Thruster, lamp and arm leads cross the frame rails of an underwater vehicle and have to be kept in place there. Up to four leads of 5 mm lie side by side, 7 mm apart. The rail is 15 mm wide, with an M4 slot nut on its centreline, 22 mm to one side of the middle of the group.

The leads may already run into their housings, so the holder must go on after them. It has only the leads' own springiness to resist, must not pinch or cut them, and sits in sea water. Each vehicle has nine places for it, which makes 27 a year.

Leads that are already in place ask for a cover that is set over them from above. This is a small bridge, held by one M4 screw beside the leads; its far leg simply stands on the rail.

Four leads at 7 mm pitch are 26 mm wide, so the tunnel is 28 wide. At 5.6 high it leaves 0.6 mm over a 5 mm lead, which is held down but not pinched. Its upper inner corners are rounded by 1 mm. Left square, the tunnel's edges at its two mouths would chafe a lead that rises or moves there. They have a 1 mm chamfer at 45 degrees, which also prints without supports.

Roof and legs are 3 mm thick, narrowing to 2 at the chamfered mouths, and the screw's foot is 4. The piece is 15 mm wide like the rail, so nothing overhangs to snag.

It is printed in PETG, lying on its side. The layers then follow the bridge's profile, and upward pressure from the leads bends them instead of peeling them apart. In that position it needs no supports under the roof.

The model, in CadQuery:

```python
"""Cable bridge. Its origin lies under its screw, and it reaches towards -x."""

import cadquery as cq

CLEAR = {2.5: 2.9, 3: 3.4, 4: 4.5, 5: 5.5, 6: 6.6}
RAIL = 15
BRIDGE_ROOM = (28, 5.6)
BRIDGE_WALL = 3
BRIDGE_SCREW = 22
BRIDGE_FOOT = 4
BRIDGE_MOUTH = 1  # chamfer round both ends of the tunnel, where leads would chafe on a square edge

(near, far), high = (s * BRIDGE_ROOM[0] / 2 - BRIDGE_SCREW for s in (1, -1)), BRIDGE_ROOM[1]
top = high + BRIDGE_WALL

bridge = (
    cq.Workplane("XZ")
    .polyline([(5, 0), (5, BRIDGE_FOOT), (near + BRIDGE_WALL, BRIDGE_FOOT), (near + BRIDGE_WALL, top), (far - BRIDGE_WALL, top),
               (far - BRIDGE_WALL, 0), (far, 0), (far, high), (near, high), (near, 0)])
    .close()
    .extrude(RAIL / 2, both=True)
)

# rounded corners: foot, top and tunnel
bridge = bridge.edges("|Y").edges(">X").edges(">Z").fillet(1)
bridge = bridge.edges("|Y").edges(">Z").fillet(2.5)
bridge = (
    bridge.edges("|Y")
    .edges(cq.selectors.BoxSelector((far - 0.1, -RAIL, high - 0.1), (near + 0.1, RAIL, high + 0.1)))
    .fillet(1)
)

# tunnel mouths
bridge = (
    bridge.edges("<Y or >Y")
    .edges(cq.selectors.BoxSelector((far - 0.1, -RAIL, -0.1), (near + 0.1, RAIL, high + 0.1)))
    .chamfer(BRIDGE_MOUTH)
)

# screw hole
bridge = bridge.cut(cq.Workplane("XY").circle(CLEAR[4] / 2).extrude(BRIDGE_FOOT))

result = bridge
```
